A slim tower stands on a 10 mm wooden base board. Its floor ties the walls together at the foot and holds the tower to the board; it is fixed down first, and the walls are built round it.

The tower is 90 mm square outside. Left, right and rear walls are 5 mm thick. Each has three notches at its foot, 5.2 mm high and open below: one 11.2 mm wide in the middle, and two 14.7 mm wide centred 22.75 mm to either side. The front is open for the first 120 mm.

The tower with what it carries weighs about 0.75 kg, and a cord pulls it, mostly downward, with about 1 N, 450 mm up. Nothing may reach through the base board. One is needed each year.

The floor is an 80 mm square of 5 mm plywood that fits between the walls, with three tongues on each side that bring it to 90 mm. The tongues are 11 and 14.5 mm wide, 0.2 mm less than the notches. They set the walls square while the glue dries. The front has the same tongues, though no wall meets them there.

Four countersunk 3 × 12 mm wood screws hold it, 25 mm from the middle each way. They go in from above before the walls stand in the way, and their flush heads leave the floor clear. With 5 mm in the plywood, 7 mm is left for the 10 mm board.

Even if it pulled wholly sideways, the cord would tip the tower with 1 × 450 = 450 N mm. Over 50 mm between screws that is 9 N, shared by two. The outline is laser-cut, and the holes are drilled afterwards.

CAD program (FreeCAD, mm):

```python
"""Tower floor."""

import FreeCAD as App
import Part
from FreeCAD import Vector

PLY = 5
TOWER_W = 90
SHELF_TONGUES = [(-30, -15.5), (-5.5, 5.5), (15.5, 30)]
TOWER_SCREWS = [(x, y) for x in (-25, 25) for y in (-25, 25)]
FLOOR_SCREW = (3, 12, 2.1)
SCREW_PLAY = 0.2


def screw_seats(part, spots, top, screw):
    """Countersunk holes for wood screws in the part."""
    radius = (screw[0] + SCREW_PLAY) / 2
    sink_depth = screw[0] - radius  # 90 degree countersink
    down = Vector(0, 0, -1)
    for x, y in spots:
        pos = Vector(x, y, top)
        hole = Part.makeCylinder(radius, top + 1, pos, down)
        sink = Part.makeCone(screw[0], radius, sink_depth, pos, down)
        part = part.cut(hole.fuse(sink))
    return part


def shelf_outline(thickness):
    inner = TOWER_W - 2 * PLY
    plate = Part.makeBox(inner, inner, thickness, Vector(-inner / 2, -inner / 2, 0))
    tongues = []
    for a, b in SHELF_TONGUES:
        tongues.append(Part.makeBox(b - a, TOWER_W, thickness, Vector(a, -TOWER_W / 2, 0)))
        tongues.append(Part.makeBox(TOWER_W, b - a, thickness, Vector(-TOWER_W / 2, a, 0)))
    return plate.multiFuse(tongues).removeSplitter()


floor = shelf_outline(PLY)
floor = screw_seats(floor, TOWER_SCREWS, PLY, FLOOR_SCREW)

result = floor
Part.show(result)
```
